- Clamps the outer rings of a pair of angular-contact bearings that fix a ball screw's end. There are two such places in each machine, so 400 a year.
- Datum: the outer ring's end face, which stands 0.3 mm proud of the housing. The ring's face runs from 20.9 to 26 mm diameter.
- Inside it turn the inner ring, up to 15.1 mm across, and a 14.5 mm spacer. A nut, 18.5 mm across corners, starts 5 mm above the datum.
- The housing has four M3 threads, equally spaced on a 36 mm circle. Its nearest edge lies 29 mm from the axis.
- Thrust away from the housing: up to 1100 N.
- Clean, greased, indoors.

The cap must press on the outer ring alone and never touch what turns. A 21 mm bore does both: it leaves a 2.5 mm wide seat on the ring and 3.25 mm of air round the spacer.

The plate is 3 mm thick, so the nut turns 2 mm above it. Because the bearing stands proud, the cap bridges a 0.3 mm gap and all its clamping goes into the ring.

The four screws need more than 1100 N together. At 400 N each, about 0.25 N m, they give 1600 N. The weakest section runs through the bore, where 17 x 3 mm remains. Half the load on a lever of 12.7 − 7.5 mm bends it to about 165 MPa. Aluminium 6061-T6 yields at 240 MPa or more, so the screws must be tightened to that torque and no further.

A 38 mm square holds the 3.4 mm holes with 4.6 mm of metal to each edge. The flat outline is laser cut.

The part in CadQuery (millimetres):

```python
"""Bearing cap."""

import math
import cadquery as cq

CAP_T = 3
CLEARANCE = {3: 3.4, 4: 4.5, 5: 5.5, 6: 6.6}


def ring(d, angles):
    return [(d / 2 * math.cos(math.radians(a)), d / 2 * math.sin(math.radians(a))) for a in angles]


CAP_HOLES = ring(36, (45, 135, 225, 315))

cap = (
    cq.Workplane("XY")
    .rect(38, 38)
    .extrude(CAP_T)
    .edges("|Z")
    .fillet(5)
)
cap = cap.cut(cq.Workplane("XY").circle(21 / 2).extrude(CAP_T))
cap = cap.cut(cq.Workplane("XY").pushPoints(CAP_HOLES).circle(CLEARANCE[3] / 2).extrude(CAP_T))

result = cap
```
